Pallets with 3.6 t of sheet are pulled out of a rack by two moving pins, one near each end of the pallet, and pushed back by the same pins. The pins ride on a lift and engage by the lift's own rise. This part is the pallet's half of one such coupling.

Datum: the engaged pin's centre, x toward the pallet.
- Pin: 16 mm diameter, horizontal, across the pull. It sticks out 25.5 mm from its carrier; the part's middle plane lies 12.8 mm from the carrier's face.
- Pallet frame: a steel tube with its face at x = 144.6, top at +48.8, underside at −27.4, corner radius 9.5. Nothing may stand above or below the tube.
- To disengage, the pin sinks 50 mm and must then pass freely underneath.
- The lift's height may be several millimetres off.
- Load on each part: 3 kN either way along x.
- Needed: 480 a year.

The pin arrives from below and pulls level, so a plain downward slot does the whole job with no moving latch. At 480 a year, a flat part cut from 9.5 mm S235 plate, slot and outline together, is the cheapest form, and it welds straight to the tube.

The slot is 16.8 mm wide, 0.4 mm of play a side. Straight flanks run from 10 mm below the pin's centre to 10 mm above, which absorbs the lift's height error. Below them the mouth widens to 40 mm and guides the pin in. The horns end at −26 mm, so a pin sunk by 50 mm clears them by 16 mm.

The outer leg is 31.6 mm wide; on the pallet's side the plate runs back solid to the tube. With the pin low in the slot, 3 kN at 20 mm bends the outer leg to about 38 MPa. The bridge over the slot works harder: it is 29.6 mm high, and a pull of 3 kN at 43 mm bends it to 93 MPa and adds 11 MPa of tension. That makes about 104 MPa, against a yield of 235 MPa. The root edge is 56 mm high and stays 10 mm inside the tube's top and bottom, so the weld lies on flat wall.

CAD program (FreeCAD, mm):

```python
"""Catch. Its origin is the engaged pin's centre, on one face of the plate; x points toward the pallet and y up. The slot opens downward, so the lift hooks and unhooks it by a short rise and fall."""

import math
import FreeCAD as App
import Part
from FreeCAD import Vector

IN = 25.4
PLATE = 9.53


def hollow(w, h):
    """A cold-formed hollow section, in inches."""
    return {"w": w * IN, "h": h * IN}  # w lies along the next axis after the bar's own


def flat(w, h):
    """A flat bar, in inches."""
    return {"w": w * IN, "h": h * IN}


def row(pitch, count):
    """Evenly spaced places about zero."""
    return [pitch * (k - (count - 1) / 2) for k in range(count)]


HG25 = {"height": 40}  # profile rail size 25, ISO 12090
DRAW_CHAIN = {"pitch": 15.875, "plate": 14.7, "teeth": 14}  # ISO 606 10B-1


def pitch_radius(chain):
    return chain["pitch"] * chain["teeth"] / math.tau


PALLET_TUBE = hollow(3, 2)
PALLET_SIDES = row(1280, 2)
PALLET_HANG = IN / 2
PALLET_TOP = PALLET_TUBE["w"] - PALLET_HANG
ROLLER_TRACK = flat(1.25, 1.5)  # on the lift
CATCH_REACH = 810
DOG_PIN = 16
CATCH_SLOT, CATCH_FLANK, CATCH_HORN, CATCH_MOUTH, CATCH_ROOM, CATCH_HEAD = DOG_PIN + 0.8, 10, 26, 40, 10, (80, 48)
LIFT_DECK = 920
LIFT_TRACK = LIFT_DECK + ROLLER_TRACK["h"]
DRAW_Z = LIFT_DECK - 50
CHAIN_LIFT = DRAW_CHAIN["plate"] / 2 + 0.1
BED_TOP = DRAW_Z + pitch_radius(DRAW_CHAIN) - CHAIN_LIFT
SLIDE = (104, 118, 0.5 * IN)
SLIDE_Z = BED_TOP + HG25["height"]
DOG = flat(1.75, 1.75)
DOG_Z = SLIDE_Z + SLIDE[2] + DOG["h"] / 2

root, top = CATCH_REACH - PALLET_SIDES[1] - PALLET_TUBE["h"] / 2, LIFT_TRACK + PALLET_TOP - 10 - DOG_Z
bottom, half, head = top + 20 - PALLET_TUBE["w"], CATCH_HEAD[0] / 2, CATCH_HEAD[1]
horn = [(CATCH_SLOT / 2, CATCH_ROOM), (CATCH_SLOT / 2, -CATCH_FLANK), (CATCH_MOUTH / 2, -CATCH_HORN), (half - 10, -CATCH_HORN), (half, bottom)]
outline = [*horn, (root, bottom), (root, top), (half, head), (15 - half, head), (-half, head - 15), *[(-x, y) for x, y in reversed(horn)]]
points = [Vector(x, y, 0) for x, y in outline]
slot_end = Part.Arc(points[-1], Vector(0, CATCH_ROOM + CATCH_SLOT / 2, 0), points[0]).toShape()
profile = Part.Wire(Part.makePolygon(points).Edges + [slot_end])

result = Part.Face(profile).extrude(Vector(0, 0, PLATE))
Part.show(result)
```
